- Two shafts in a toy gearbox, one part for both. System section: a cross 4.7 mm over its arms, which are 1.8 mm thick. Bearings are 4.9 mm plain holes.
- Sliding shaft, from its rear end: knob on 0 to 6.4 mm; gears and bushes from 22.2 to 45.8 mm; motor socket with its mouth at 68.7 mm and floor at 80.9 mm. It slides 0.8 mm forward and 7.2 mm back, must never touch the floor, and must keep over 3 mm in the socket.
- Fixed shaft: bearings from the first hole's outer face at 0 to the last one's at 79.8 mm, with nothing standing out.
- Torque at stall: 110 N mm on the first. On the second 275 N mm, if the worm 48 mm from its driving gear jams.
- Gears are pressed on and pulled off by hand.
- 40,000 a year.

The socket sets the length. Fully forward, the end must stay short of 80.9 - 0.8 = 80.1 mm. Fully back, it needs more than 68.7 + 7.2 + 3 = 78.9 mm. At 79.8 mm it clears the floor by 0.3 mm, keeps 3.9 mm engaged, and ends flush in the fixed shaft's last bearing.

The ends are rounded by 0.6 mm, so they find a cross bore easily.

Acetal slides dry in plain holes and takes repeated pressing. The section's torsion constant is about 15 mm⁴. At 110 N mm the shear stress is 110 × 1.8 / 15 = 13 MPa. A jammed worm brings 33 MPa, close to acetal's shear yield, and winds the shaft up by some 50°. Steel would be stiffer, but it would need cutting and forming where a mould gives the finished section.

The part in build123d (millimetres):

```python
"""Axle 10: ten steps of the system's 8 mm grid long, less a gap at each end.
It lies along Z with its middle at the origin, so the brief's 0, the rear end, is at z = -39.9."""

from build123d import *

PITCH = 8.0
GAP = 0.1  # each face stands this far inside the grid
AXLE_D, AXLE_ARM = 4.7, 1.8  # cross axle
AXLE_NOSE = 0.6
ON_BASE = (Align.CENTER, Align.CENTER, Align.MIN)


def cross(arm=AXLE_ARM, span=AXLE_D):
    with BuildSketch() as sketch:
        Rectangle(2 * span, arm)
        Rectangle(arm, 2 * span)
        Circle(span / 2, mode=Mode.INTERSECT)
    return sketch.sketch


def axle_bar(start, end):
    with BuildPart() as bar:
        with Locations((0, 0, start)):
            Cylinder(AXLE_D / 2, end - start, align=ON_BASE)
        fillet(bar.edges().filter_by(GeomType.CIRCLE), AXLE_NOSE)
        extrude(cross(span=PITCH), end - start, both=True, mode=Mode.INTERSECT)
    return bar.part


studs = 10

result = axle_bar(GAP - studs * PITCH / 2, studs * PITCH / 2 - GAP)
```
